A robot's lifting shaft carries a collar near each end, which ends the stroke by landing on a urethane ring. One design serves both places.
- Shaft: 25 mm h7, hardened. At the lower place it has a flat, 1.5 mm deep; at the upper none, but ball tracks cut its surface there.
- Behind each collar a circlip sits in a groove of 23.9 mm diameter and takes the blow.
- Landing rings: 26 to 42 mm across below, 30 to 46 mm above.
- Estimated peak force: 22 kN going up, 15 kN going down.
- The upper collar sinks through a 48.8 mm mouth, screws included.
- No play on the shaft; removable with hex keys, once pliers have taken off the circlip.
- Bare to the cell's air, above the customer's parts: no flaking finish. 1,000 a year.

The collar has to match the larger ring, 46 mm, and still pass the 48.8 mm mouth. So it is 46 mm across, with 1.4 mm all round.

The circlip takes the blow, and the collar must press on it close to the groove, or the clip will dish. That is why the bore's chamfer is only 0.3 mm, against 0.5 outside. The clamp just takes up the play: one slit, 1.5 mm wide, drawn shut by an M4 screw whose head sinks inside the outline. A thickness of 10 mm leaves 1.2 mm above and below that 7.6 mm counterbore.

An M5 set screw, 120° from the slit, sits on the shaft's flat at the lower place and keeps the collar from turning. At the upper place the collar is turned so that this screw stands on the round, clear of the ball tracks.

It is turned from 303 stainless, which machines freely and needs no coating that could chip onto the parts below. It is slit and drilled afterwards, then passivated.

The part in CadQuery (millimetres):

```python
"""Stop collar."""

import cadquery as cq

CLEAR = {3: 3.4, 4: 4.5, 5: 5.5, 6: 6.6, 10: 11}
COUNTERBORE = {4: 7.6, 5: 9.5}
LEAD_IN = 0.5
SHAFT_D = 25
COLLAR_D, COLLAR_T = 46, 10
COLLAR_SLIT, COLLAR_SCREW_X, COLLAR_SEAT = 1.5, 16, 6
COLLAR_LEAD = 0.3  # small, so that the collar bears on its circlip close to the groove
COLLAR_SET_ANGLE = 120

collar = (
    cq.Workplane("XY")
    .circle(COLLAR_D / 2)
    .extrude(COLLAR_T)
    .edges("%CIRCLE")
    .chamfer(LEAD_IN)
    .faces(">Z")
    .workplane()
    .hole(SHAFT_D)
    .edges("%CIRCLE")
    .edges(cq.selectors.RadiusNthSelector(0))
    .chamfer(COLLAR_LEAD)
)

slit = cq.Workplane("XY").box(COLLAR_D, COLLAR_SLIT, COLLAR_T, centered=(False, True, False))

screw_plane = cq.Workplane("ZX", origin=(COLLAR_SCREW_X, 0, COLLAR_T / 2))
counterbore = (
    screw_plane.workplane(offset=COLLAR_SEAT)
    .circle(COUNTERBORE[4] / 2)
    .extrude(COLLAR_D / 2 - COLLAR_SEAT)
)
clearance = screw_plane.circle(CLEAR[4] / 2).extrude(COLLAR_SEAT)
thread = screw_plane.circle(4 / 2).extrude(-COLLAR_D / 2)

set_screw = (
    cq.Workplane("YZ", origin=(0, 0, COLLAR_T / 2))
    .circle(5 / 2)
    .extrude(COLLAR_D / 2)
    .rotate((0, 0, 0), (0, 0, 1), COLLAR_SET_ANGLE)
)

result = collar.cut(slit).cut(counterbore).cut(clearance).cut(thread).cut(set_screw)
```
